- Carries the coil of a force-compensation balance in its magnet gap and hangs it from the lever.
- Datum: coil's axis, z = 0 at the coil's lower face, in mm.
- Coil: bought, bore 26.46, outside 29.2, 6 high, bonded on.
- Inside it: iron pole 24 across, top at z = 5.5, with a 5 mm centre hole.
- Outside it: magnet pot, bore 30, rim at z = 9.
- Magnet cover: z = 9 to 10.5, slid on last, with a slot 12 wide.
- Lever: underside z = 13.5, with a 4 mm hole 6.5 long on the axis, reached from above.
- Motion: 0.1 up and down. It must never touch pole or pot.
- Force 0.8 N along the axis; coil heat 0.3 W. Nothing magnetic.
- Quantity: 4,000 a year.

The gap leaves little room: between a 24 mm pole and a 26.46 mm coil. The former is a cup with a 24.8 mm bore and 26.4 mm outside, so it has a 0.8 mm wall and 0.4 mm clearance to the pole. Aluminium is non-magnetic, carries the coil's heat away and turns well at that wall.

The cup's inner roof is at z = 6.5, 1 mm above the pole. A 10 mm neck rises from it to the lever and passes the cover's slot with 1 mm on each side.

Centring matters most. A shoulder screw, 4 mm in diameter and 8 mm long, comes down through the lever. Its shoulder stands 1.5 mm proud and enters a 4 mm pilot bore, 2.5 mm deep, in the neck. An M3 thread below draws the neck's face against the lever.

A 1.6 mm hole in the neck's side takes a pin that holds the former while the screw is tightened. It lies above the pot's rim, so it can be reached before the cover goes on.

The part in build123d (millimetres):

```python
"""Coil former."""

from build123d import *

CUT = Mode.SUBTRACT
CELL_Z = (10, 66)
SLOT = 4
GUIDE_T = 5
PIVOT_Z = 48
SLOT_Z = (CELL_Z[0] + GUIDE_T + SLOT / 2, CELL_Z[1] - GUIDE_T - SLOT / 2)
LEVER_Z = (PIVOT_Z + SLOT / 2, SLOT_Z[1] - SLOT / 2)
FORMER_BORE, FORMER_D, FORMER_Z, FORMER_CUP, FORMER_TOP, NECK_D = 24.8, 26.4, 36.5, 6.5, 1, 10
PILOT_D = 4
PILOT_DEPTH = 2.5
TOMMY_D, TOMMY_Z = 1.6, 10.5  # hole for the pin that holds the former while it is tightened


def rounded(points):
    """A polygon; a point's third number rounds that corner."""
    with BuildSketch(mode=Mode.PRIVATE) as outline:
        Polygon(*[point[:2] for point in points], align=None)
        for x, y, radius in (point for point in points if len(point) > 2):
            fillet(outline.vertices().sort_by_distance((x, y, 0))[0], radius)
    return outline.sketch


def turned(profile):
    """A solid of revolution from (radius, z) points."""
    with BuildPart(mode=Mode.PRIVATE) as piece:
        with BuildSketch(Plane.XZ):
            add(rounded(profile))
        revolve(axis=Axis.Z)
    return piece.part


def drilled(d, depth):
    """A blind hole along -z with the drill's point."""
    return turned([(0, 0), (d / 2, 0), (d / 2, -depth), (0, -depth - 0.3 * d)])


roof, top, pilot = FORMER_CUP + FORMER_TOP, LEVER_Z[0] - FORMER_Z, PILOT_D / 2
with BuildPart() as former:
    add(turned([(FORMER_BORE / 2, 0), (FORMER_D / 2, 0), (FORMER_D / 2, roof), (NECK_D / 2, roof), (NECK_D / 2, top),
                (pilot, top), (pilot, top - PILOT_DEPTH), (1.5, top - PILOT_DEPTH), (1.5, FORMER_CUP), (FORMER_BORE / 2, FORMER_CUP)]))
    with Locations(Location((NECK_D / 2, 0, TOMMY_Z), (0, 90, 0))):
        add(drilled(TOMMY_D, 2), mode=CUT)

result = former.part
```
